- Side arm, on the examiner's left, of a light trial frame for eye tests: it holds the frame on heads up to 150 mm wide with a grip of about 0.5 N at the tip, and folds for storage.
- Datum: middle of the hinge, 65.9 mm from the frame's centre line; the axis is upright, its top leaning 3° inward.
- Hinge eye on the front: 3 mm high, radius 2.7, bored 1.7.
- Hinge screw: thread-forming, 1.6 × 8, head Ø2.5 × 0.9, driven from above. It must also set the folding friction.
- The flat back of the front lies 3.6 mm ahead of the axis and reaches 5.2 mm outboard of it, where a rounded edge runs out to 5.7 mm. It is available as the open stop.
- The opposite hinge is 131.8 mm away, and a folded tip must pass below it.
- Under that hinge sits a knob of Ø8.6 on a shaft that slopes 35° down and outward, its axis 23 mm below the hinge. The folded tip must pass above the knob and its Ø7.2 shaft housing.
- Frames get dropped from 1.2 m.
- Quantity: 30,000 of this hand yearly.

A springy, tough and cheap arm suits moulded ABS, with the mould opening across the 2.7 mm thickness so that the parting follows the bow.

The hinge end is a fork with a 3 mm slot over the eye. The screw runs free in the upper lug and cuts its thread in the lower one, 3.5 mm deep in a 1.3 mm pilot, so tightening squeezes the fork and sets the friction. The head sits in a pocket below the lug's top. The square end, 11.6 mm deep, butts on the front when open.

The arm runs straight for 76 mm, then bows inward on an 88 mm radius to grip behind the widest part of the head. It ends in a rounded paddle 134 mm behind the hinge, low enough to pass under the other hinge when folded.

The waist is about 4 mm deep. The 0.5 N grip stresses it to about 7 MPa, but a sideways knock of 3 to 5 N at the tip can bend it for good.

CAD program (CadQuery, mm):

```python
"""Left temple."""

from math import cos, radians, sin, tan
import cadquery as cq

PD = 66
DRAFT = 2
END_DRAFT = 0.6
END_ROOT_H = 15.2
HINGE_SETBACK = 3.6
EYE_H = 3
LUG_R, LUG_TOP, LUG_BOTTOM = 2.9, 4.7, -5.4
HEAD_SEAT, HEAD_POCKET_D, HINGE_FREE_D, HINGE_PILOT_D = 3, 3, 1.7, 1.3
TEMPLE_X, TEMPLE_T, TEMPLE_EDGE_R, BOW_START, BOW_R, BOW_ANGLE = 4.35, 2.7, 0.7, 76, 88, 45
TEMPLE_TOP = [(76, 5.3), (93, 4.8), (109, 2.8), (122, 0.9)]
TEMPLE_BOTTOM = [(10, -6.3), (28, -5), (45, -1.4), (61, 0.9), (77, 1.3), (93, 0.3), (109, -2.8), (120, -6.3)]
TIP_CENTRE, TIP_R, TIP_SLOPES = (129, -4.9), 4.8, (-11, -24)
HINGE_HOLE = [(HEAD_POCKET_D, HEAD_SEAT), (HINGE_FREE_D, 0), (HINGE_PILOT_D, LUG_BOTTOM - 1)]  # each step runs upward from its level


def polar(centre, r, angle):
    """The point at an angle on a circle."""
    return centre[0] + r * cos(radians(angle)), centre[1] + r * sin(radians(angle))


def u_shape(r, top, z):
    """A half round about the hinge axis, whose drafted sides spread toward +x, where the arm is."""
    half = r / cos(radians(DRAFT)) + top * tan(radians(DRAFT))
    return (
        cq.Workplane("XY", origin=(0, 0, z))
        .moveTo(top, half)
        .lineTo(*polar((0, 0), r, 90 + DRAFT))
        .threePointArc((-r, 0), polar((0, 0), r, 270 - DRAFT))
        .lineTo(top, -half)
        .close()
    )


def temple_plan():
    """The bow of the right temple, seen from above."""
    centre, inner, outer = (TEMPLE_X - BOW_R, BOW_START), -TEMPLE_T / 2, TEMPLE_T / 2
    return (
        cq.Workplane("XY", origin=(0, 0, -END_ROOT_H))
        .moveTo(TEMPLE_X + inner, -2 * HINGE_SETBACK)
        .lineTo(TEMPLE_X + outer, -2 * HINGE_SETBACK)
        .lineTo(TEMPLE_X + outer, BOW_START)
        .threePointArc(polar(centre, BOW_R + outer, BOW_ANGLE / 2), polar(centre, BOW_R + outer, BOW_ANGLE))
        .lineTo(*polar(centre, BOW_R + inner, BOW_ANGLE))
        .threePointArc(polar(centre, BOW_R + inner, BOW_ANGLE / 2), (TEMPLE_X + inner, BOW_START))
        .close()
    )


def hinge_fork():
    # the ends of the lug spread toward +x, where the arm is, by END_DRAFT
    back, front, slope = -2 * LUG_R, TEMPLE_X, tan(radians(END_DRAFT))
    ends = (
        cq.Workplane("XZ", origin=(0, TEMPLE_X, 0))
        .polyline([
            (back, LUG_BOTTOM - back * slope),
            (front, LUG_BOTTOM - front * slope),
            (front, LUG_TOP + front * slope),
            (back, LUG_TOP + back * slope),
        ])
        .close()
        .extrude(2 * TEMPLE_X)
    )
    fork = (
        u_shape(LUG_R, TEMPLE_X - 0.5, LUG_BOTTOM - 1)
        .extrude(LUG_TOP - LUG_BOTTOM + 2)
        .intersect(ends)
        .cut(cq.Workplane("XY").box(2 * TEMPLE_X, 2 * TEMPLE_X, EYE_H))
    )
    for diameter, z in HINGE_HOLE:
        fork = fork.cut(cq.Workplane("XY", origin=(0, 0, z)).circle(diameter / 2).extrude(END_ROOT_H))
    return fork


side = -1

plan, fork = temple_plan(), hinge_fork()
tip_top = polar(TIP_CENTRE, TIP_R, TIP_SLOPES[0] + 90)
tip_bottom = polar(TIP_CENTRE, TIP_R, TIP_SLOPES[1] - 90)
tip_end = polar(TIP_CENTRE, TIP_R, sum(TIP_SLOPES) / 2)
temple = (
    cq.Workplane("YZ", origin=(-PD / 2, 0, 0))
    .spline(TEMPLE_TOP + [tip_top], tangents=[(1, 0), polar((0, 0), 1, TIP_SLOPES[0])])
    .spline(TEMPLE_BOTTOM + [tip_bottom], tangents=[(1, 0), polar((0, 0), 1, TIP_SLOPES[1])])
    .moveTo(*tip_bottom)
    .threePointArc(tip_end, tip_top)
    .moveTo(*TEMPLE_TOP[0])
    .lineTo(-HINGE_SETBACK, TEMPLE_TOP[0][1])
    .lineTo(-HINGE_SETBACK, TEMPLE_BOTTOM[0][1])
    .lineTo(*TEMPLE_BOTTOM[0])
    .wire()
    .extrude(PD)
    .intersect(plan.extrude(2 * END_ROOT_H))
    .edges("not (|X or |Z)")  # the long edges of both flanks
    .fillet(TEMPLE_EDGE_R)
    .union(fork)
)

result = temple if side > 0 else temple.mirror("YZ")
```
